A walking leg is timed from the wearer's other thigh. A light rod hangs beside that thigh from an angle sensor at the hip, and its lower end has to follow a small swivel taped to the outside of the knee. This part connects the two.

- Rod: 6 mm in diameter. It is joined for good, and its lower end is the datum.
- Swivel stem: metal, 6 mm in diameter, pointing across the rod. The middle of its bearing length lies 48 mm below the rod's end and 8 mm nearer the leg.
- Between the swivel's shoulder and its retaining washer there is 10.3 mm of stem. The joint there must turn freely, all the way round.
- Loads are only those of a rod carried along by the knee.
- It brushes against clothing.
- Make two a year.

The two bores lie at right angles, with the eye set 8 mm to one side, which would take several set-ups to machine. Printed from nylon powder in PA12, the link is one piece and its offset costs nothing. PA12 also runs on a metal stem without a bush at these loads.

An 18 mm ball takes the rod in a blind hole 9 mm deep. At 6.3 mm the hole leaves 0.15 mm all round for glue, over about 160 mm² of rod, as the ball's curve leaves 8.4 mm of wall at the rim. The ball has no corner to catch cloth.

An 8 mm round neck runs straight from the ball to the eye. The eye is 16 mm across and 10 mm thick, which leaves 0.3 mm of end play on the stem. Its bore is also 6.3 mm, so the stem turns freely and can tilt a little when the knee moves sideways.

The model, in build123d:

```python
"""Sensor link. The origin is the rod's lower end; y points up the rod and z towards the leg."""

from math import hypot, radians, sin, tan
from build123d import *

ROD_D = 6
LINK_DROP, LINK_IN, EYE_T, EYE_PLAY = 48, 8, 10, 0.3
Y = Vector(0, 1, 0)
Z = Vector(0, 0, 1)
UP = (Align.CENTER, Align.CENTER, Align.MIN)


def outline(corners):
    """A face through corners (u, v) or (u, v, radius)."""
    spots, edges, ends = [Vector(*c[:2]) for c in corners], [], []
    for k, (p, c) in enumerate(zip(spots, corners)):
        a, b, r = (spots[k - 1] - p).normalized(), (spots[(k + 1) % len(spots)] - p).normalized(), sum(c[2:])
        half = radians(a.get_angle(b)) / 2
        ends.append((p + a * (r / tan(half)), p + b * (r / tan(half))))
        if r:
            edges.append(Edge.make_three_point_arc(ends[k][0], p + (a + b).normalized() * (r / sin(half) - r), ends[k][1]))
    edges += [Edge.make_line(p[1], q[0]) for p, q in zip(ends, ends[1:] + ends[:1]) if (p[1] - q[0]).length > 1e-6]
    face = Face(Wire(edges))
    return face if face.normal_at().Z > 0 else -face


def facing(point, way):
    """The place whose z points along way."""
    return Location(Plane(point, z_dir=way))


def spun(profile):
    """A solid of revolution about z from (radius, z) points."""
    return Solid.revolve(Plane.XZ * outline(profile), 360, Axis.Z)


def plain(d, depth, point=False):
    """Holes are (radius, depth) from the mouth down."""
    return [(d / 2, 0), (d / 2, depth), (0, depth + 0.3 * d * point)]


def drill(hole, way, points):
    """Cuts the hole into the part being built, at each point, along way."""
    with Locations(*(facing(p, way) for p in points)):
        add(spun([(0, hole[0][1]), *hole]), mode=Mode.SUBTRACT)


def slab(face, plane, a, b, mode=Mode.ADD):
    """Extrudes the face on plane from a to b in the part being built."""
    extrude(plane.offset(a) * face, amount=b - a, dir=plane.z_dir, mode=mode)


def disc(d, u=0, v=0):
    return Face(Wire.make_circle(d / 2, Plane((u, v, 0))))


with BuildPart() as link:
    Sphere(9)
    with Locations(facing((0, 0, 0), (0, -LINK_DROP, LINK_IN))):
        Cylinder(4, hypot(LINK_DROP, LINK_IN) - 4, align=UP)
    slab(disc(16, 0, -LINK_DROP), Plane.XY, LINK_IN - EYE_T / 2, LINK_IN + EYE_T / 2)
    drill(plain(ROD_D + 0.3, 10), -Y, [(0, 10, 0)])
    drill(plain(ROD_D + EYE_PLAY, EYE_T), Z, [(0, -LINK_DROP, LINK_IN - EYE_T / 2)])

result = link.part
```
